- Centres and supports one end of a suspension spring. The same part serves both ends.
- Spring: 92 mm outside, 56 mm inside, 13.2 kN at full travel.
- Lower end: stands on the edge of a steel plate only 24 mm thick. A guide post with a 16.8 mm pilot passes through, and its 35 mm shoulder clamps the seat down, 16 mm above that edge.
- Upper end: lies under a flat bracket with a 20 mm hole. The post's 16 mm stem slides through freely.
- At full travel a rubber buffer, 45 mm across, strikes the upper seat's inner face.
- Indoor use, open to floor dust. 384 needed a year.

The narrow support under the lower seat is the hard case: the spring's ring of load lies well outside a 24 mm edge. About 5.2 kN acts on each side, 16 mm beyond the edge on average, which makes 84 N m. A plain 6 mm disc would see about 160 MPa. The centring spigot stiffens it to 16 mm, and the stress falls to some 35 MPa there and 47 MPa in the flange outside the spigot, so C45 needs no heat treatment.

The flange is 92 mm, the spring's full width. The 54 mm spigot leaves 1 mm all round inside the coil and is 10 mm high. Its flat end does two jobs: the post's shoulder clamps it at the bottom, and the buffer lands on it at the top.

The 17 mm bore locates the pilot closely and still lets the stem slide. Everything is round, so it is turned from a sawn slug and zinc plated.

The part in FreeCAD (millimetres):

```python
"""Spring seat."""

import FreeCAD as App
import Part
from FreeCAD import Vector

SEAT_D, SEAT_T, SEAT_SPIGOT, SEAT_H, SEAT_BORE = 92, 6, 54, 16, 17


def disc(d, z0, z1):
    """A round step between two heights."""
    return Part.makeCylinder(d / 2, z1 - z0, Vector(0, 0, z0))


def rims(shape, *circles):
    """The round edges about z, each given by its diameter and height."""
    return [e for e in shape.Edges if isinstance(e.Curve, Part.Circle) for d, z in circles
            if abs(2 * e.Curve.Radius - d) < 0.001 and (e.Curve.Center - Vector(0, 0, z)).Length < 0.001]


seat = disc(SEAT_D, 0, SEAT_T)
seat = seat.fuse(disc(SEAT_SPIGOT, SEAT_T, SEAT_H)).removeSplitter()
seat = seat.cut(disc(SEAT_BORE, 0, SEAT_H))
seat = seat.makeChamfer(1, rims(seat, (SEAT_SPIGOT, SEAT_H), (SEAT_BORE, SEAT_H)))

result = seat
Part.show(result)
```
